Design the cover for a hand opening in the upright front of a gearbox; it comes off, with the gears at rest, whenever a grease nipple inside needs the gun. The opening measures 84 x 70 mm, and all places are taken from its centre: a machined flat of 137 x 123 mm surrounds it, four M6 threads, 13 mm deep, lie 52 mm to each side and 44.5 mm up and down, and a 1 mm rubber gasket goes under the cover. Oil splashes the inside without pressure, dry iron and steel chips fall on the outside, and 60 covers are needed a year.

All this cover does is press a gasket round an opening, so a flat plate is enough. It is laser-cut from mild steel S235, countersunk, tumbled and painted, which needs no special tooling for 60 a year.

At 134 x 118 mm it nearly fills the machined flat and presses a gasket 25 mm wide at the sides and 24 mm wide above and below. The four 6.6 mm holes have 90° countersinks 13.44 mm wide, so the M6 heads lie flush and chips brush off.

The plate is 8 mm thick. The countersinks are 3.4 mm deep and leave 4.6 mm under the heads. Only four screws, up to 104 mm apart, press the gasket, and a plate half as thick would bow eight times as far between them. Tumbling takes the burrs off edges that a hand holds.

The part in CadQuery (millimetres):

```python
"""Inspection cover."""

import cadquery as cq


def bolt_frame(width, height, across, down, centre=(0, 0)):
    """Places evenly spaced round a rectangle."""
    return [(centre[0] + width * (i / (across - 1) - 0.5), centre[1] + height * (k / (down - 1) - 0.5))
            for i in range(across) for k in range(down) if i in (0, across - 1) or k in (0, down - 1)]


CLEARANCE = {3: 3.4, 5: 5.5, 6: 6.6, 8: 9, 12: 13.5}
COUNTERSINK = 13.44  # ISO 10642 M6
INSPECTION_SIZE = (134, 118)
INSPECTION_SCREWS = bolt_frame(104, 89, 2, 2)
COVER_THICK = 8
COVER_CORNER = 4

result = (
    cq.Workplane("XY")
    .rect(*INSPECTION_SIZE)
    .extrude(COVER_THICK)
    .edges("|Z")
    .fillet(COVER_CORNER)
    .faces(">Z")
    .workplane(origin=(0, 0, COVER_THICK))
    .pushPoints(INSPECTION_SCREWS)
    .cskHole(CLEARANCE[6], COUNTERSINK, 90)
)
```
